Dust must stay out of a round recess in a robot's aluminium elbow, 116 mm across and 14 mm deep, and a fitter must be able to open it often to reach a grease nipple. Inside, a steel flange 108 mm across ends 4 mm below the outer face, and six screw heads on a 90 mm circle, 13 mm across, stand 4 mm above that face. The closure carries no load, works at 5 to 40 °C in oil mist, and is needed 400 times a year.

A push-in cap needs no tools. I turn it from acetal bar, which stands oil and does not scratch the bore.

Acetal shrinks more than aluminium. From 20 to 5 °C a 116 mm fit loosens by about 0.15 mm, so the plastic itself can't be trusted to grip. The skirt is 115.6 mm, an easy fit, and an O-ring of 1.5 mm cord holds it. The groove's floor is 1.2 mm from the bore, which squeezes the cord by 0.3 mm.

The skirt goes 10 mm deep and is 110 mm inside, so it passes round the steel flange with 1 mm to spare. The crown is hollowed to 6 mm above the face, 2 mm clear of the screw heads, and is 4 mm thick. Its 135 mm rim covers the edge of the recess and gives fingers a hold.

Without a vent, the cap traps air. The O-ring seals over the last 5.5 mm of the way in, which presses about 220 cm³ of air into 160. That is 0.36 bar on 106 cm², so some 380 N pushes the cap back out, and suction holds it with up to 280 N when it is pulled. So a 2 mm vent hole is drilled through the skirt on one side, 2.5 mm below the rim's underside. Its edge is 1.5 mm above the groove and 0.5 mm above the end of the steel flange, so air passes the O-ring both ways. The O-ring only grips, and the rim, flat on the outer face, keeps the dust out.

The model, in OpenSCAD:

```openscad
// Elbow cap.

$fn = 256;

EDGE = 0.5;  // lead-in chamfers
ELBOW_CAP = 135;
ELBOW_RECESS = 116;
CAP_GLAND = 1.2;
CAP_GROOVE = [-7, -5];
CAP_VENT = [2, -2.5];  // diameter and level of the hole that lets air past the O-ring

// A lid with a bevelled crown and a skirt, grooved for an O-ring.
module cap(outside, skirt, height, depth, root) {
    r = outside / 2;
    rs = skirt / 2;
    bore = (round(skirt) - 6) / 2;
    rotate_extrude()
        polygon([
            // skirt
            [bore + EDGE, -depth],
            [rs - EDGE, -depth],
            [rs, -depth + EDGE],
            // groove
            [rs, CAP_GROOVE[0]],
            [root / 2, CAP_GROOVE[0]],
            [root / 2, CAP_GROOVE[1]],
            [rs, CAP_GROOVE[1]],
            // crown
            [rs, 0],
            [r - EDGE, 0],
            [r, EDGE],
            [r, height - 2],
            [r - 3, height],
            [0, height],
            // inside
            [0, height - 4],
            [bore, height - 4],
            [bore, -depth + EDGE]
        ]);
}

outside = ELBOW_CAP;
recess = ELBOW_RECESS;
height = 10;

difference() {
    cap(outside, recess - 0.4, height, 10, recess - 2 * CAP_GLAND);
    // through one side of the skirt
    translate([0, 0, CAP_VENT[1]])
        rotate([0, 90, 0])
            cylinder(d = CAP_VENT[0], h = recess / 2, $fn = 96);
}
```
